Each of a stacker's two forks, 300 a year, enters a pallet opening 227.5 mm wide and 100 mm high and carries 6.13 kN centred 605 mm from the upright plate it is welded to. Lowered, it shares the opening with a floor leg up to 124 mm wide and 80 mm high, whose two rollers, 85 mm in diameter and 70 mm wide, stand 516 and 624 mm from that plate and can rock up by 7.5 mm. Stiffeners 10 mm thick and 50 mm high are welded inside its sides over the first 405 mm, slanted plates at 18 degrees close its tip from 1,080 mm on, and a sensor hangs under the tip on two M3 screws, 1,128 mm out and 25.4 mm apart. The pallet is 1,200 mm long.

The fork has to come down over the leg, so it is a channel open below. It is cut by laser from 8 mm S355 and folded with a 12 mm inner radius: 172 mm wide, 70 mm deep and 1,155 mm long. Inside, 156 mm clears the leg. With its top at 90 mm it has 10 mm to spare under the pallet's deck.

The heel carries 6,130 x 605 = 3.7 kNm. With the stiffeners, the lower edge sees 96 MPa.

The rollers stand higher than the web's underside, so a window of 200 x 80 mm lets them through, even when they rock. Over the last 220 mm the sides taper toward a depth of 46 mm, since little moment is left there. The sides stop at 1,080 mm, and the web runs on, narrowing between the slanted plates. Two M3 threads in it hold the sensor.

The part in CadQuery (millimetres):

```python
"""Fork. The heel is at x = 0, the top at z = 0; the heel is welded right through, all round."""

import math
import cadquery as cq


def tan(degrees):
    return math.tan(math.radians(degrees))


BOGIE_X = -565
FORK_L, FORK_W, FORK_H, FORK_T, FORK_BEND = 1150, 172, 70, 8, 12
FORK_TAPER, FORK_WINDOW = (220, 46), (200, 80)
FORK_NOSE_L, FORK_NOSE_TAPER = 75, 18  # the tip narrows by 24 a side
FORK_EYE, FORK_EYE_X, FORK_EYE_PITCH = (20, 31, 11), -1130, 25.4
HEEL_X = 5
FORK_KNEE = FORK_NOSE_L - FORK_L - HEEL_X


def bent_block(width, height, radius):
    """A block from the knee to the heel, standing on z = -FORK_H, with its upper long edges rounded."""
    return (
        cq.Workplane("XY", origin=(FORK_KNEE, 0, -FORK_H))
        .box(-FORK_KNEE, width, height, centered=(False, True, False))
        .edges("|X and >Z")
        .fillet(radius)
    )


def nose_plan(knee, end, half, bend, taper):
    """Half of a channel's web ahead of its flanks, where it narrows between two slanted plates; half is the channel's inside."""
    return [(knee, half - bend), (knee - bend / tan(taper), half - bend), (end, half - (knee - end) * tan(taper))]


def both_sides(half):
    """The corners of a whole outline from those on its +y side."""
    return [*half, *[(x, -y) for x, y in half[::-1]]]


taper, tip = FORK_TAPER
length = FORK_L + HEEL_X

# a folded channel that opens downward
channel = bent_block(FORK_W, FORK_H, FORK_BEND + FORK_T).cut(
    bent_block(FORK_W - 2 * FORK_T, FORK_H - FORK_T, FORK_BEND)
)

flank_taper = (
    cq.Workplane("XZ")
    .polyline([(-length, -tip), (taper - length, -FORK_H), (-length, -FORK_H)])
    .close()
    .extrude(FORK_W, both=True)
)

nose = (
    cq.Workplane("XY")
    .polyline(both_sides(nose_plan(FORK_KNEE, -length, FORK_W / 2 - FORK_T, FORK_BEND, FORK_NOSE_TAPER)))
    .close()
    .extrude(-FORK_T)
)

# the load rollers stand in it when the fork is down
window = (
    cq.Workplane("XY")
    .center(BOGIE_X - HEEL_X, 0)
    .rect(*FORK_WINDOW)
    .extrude(-FORK_T)
    .edges("|Z")
    .fillet(15)
)

eye_screws = (
    cq.Workplane("XY")
    .center(FORK_EYE_X + FORK_EYE[0] / 2 - 3 - HEEL_X, 0)
    .pushPoints([(0, -FORK_EYE_PITCH / 2), (0, FORK_EYE_PITCH / 2)])
    .circle(3 / 2)
    .extrude(-FORK_T)
)

result = channel.cut(flank_taper).union(nose).cut(window).cut(eye_screws)
```
